- The moving plate of a spring-applied holding brake: springs push it on a friction disc, a coil pulls it back.
- Travel 0.2 mm new, 0.3 mm worn.
- Magnet side: ring poles from 15.5 to 27 and from 42 to 52.9 mm in diameter. Six springs, 3.3 mm across, push with 21 N each on a 23.7 mm radius.
- Friction side: a ring from 37.5 to 41.5 mm in diameter.
- Three fixed posts, 4 mm thick, on a 23.1 mm radius, 120 degrees apart, must stop it from turning against 0.88 N m.
- A 14 mm shaft turns through its middle; the housing's bore is 53.4 mm.
- About 125 °C, dry.
- 20,000 a year.

It has to carry flux, slide freely and stay flat. Mild steel does the first; blanking and grinding both faces gives the rest cheaply. 

The thickness follows from the flux. To overcome 127 N of springs, the poles need about 0.28 mWb. All of it crosses the plate at the inner pole's edge: π × 27 × 2.8 = 237 mm², so 1.2 T, which mild steel carries without saturating.

The plate is 53 mm across, 0.2 mm clear of the housing all round, and covers the outer pole. The 15.5 mm bore clears the shaft by 0.75 mm.

Three slots, 4.2 mm wide, run on the posts with 0.1 mm on each side. They are open to the rim, because closed holes would leave only 1.3 mm of metal outside. Each post takes 0.88 / 0.0231 / 3 = 13 N.

The model, in build123d:

```python
"""Armature."""

from build123d import *

BRAKE_D = 53
BRAKE_BORE = 15.5
ARMATURE_T = 2.8
BRAKE_PITCH_R = 23.1
SPACER_ANGLE = 60
GUIDE_W = 4.2
CUT = Mode.SUBTRACT


def armature_outline():
    with BuildSketch() as outline:
        Circle(BRAKE_D / 2)
        with PolarLocations(BRAKE_PITCH_R + GUIDE_W, 3, SPACER_ANGLE):  # the spacers guide it and take the torque
            SlotCenterToCenter(2 * GUIDE_W, GUIDE_W, mode=CUT)
    return outline.sketch


with BuildPart() as armature:
    extrude(armature_outline(), ARMATURE_T)
    Hole(BRAKE_BORE / 2)

result = armature.part
```
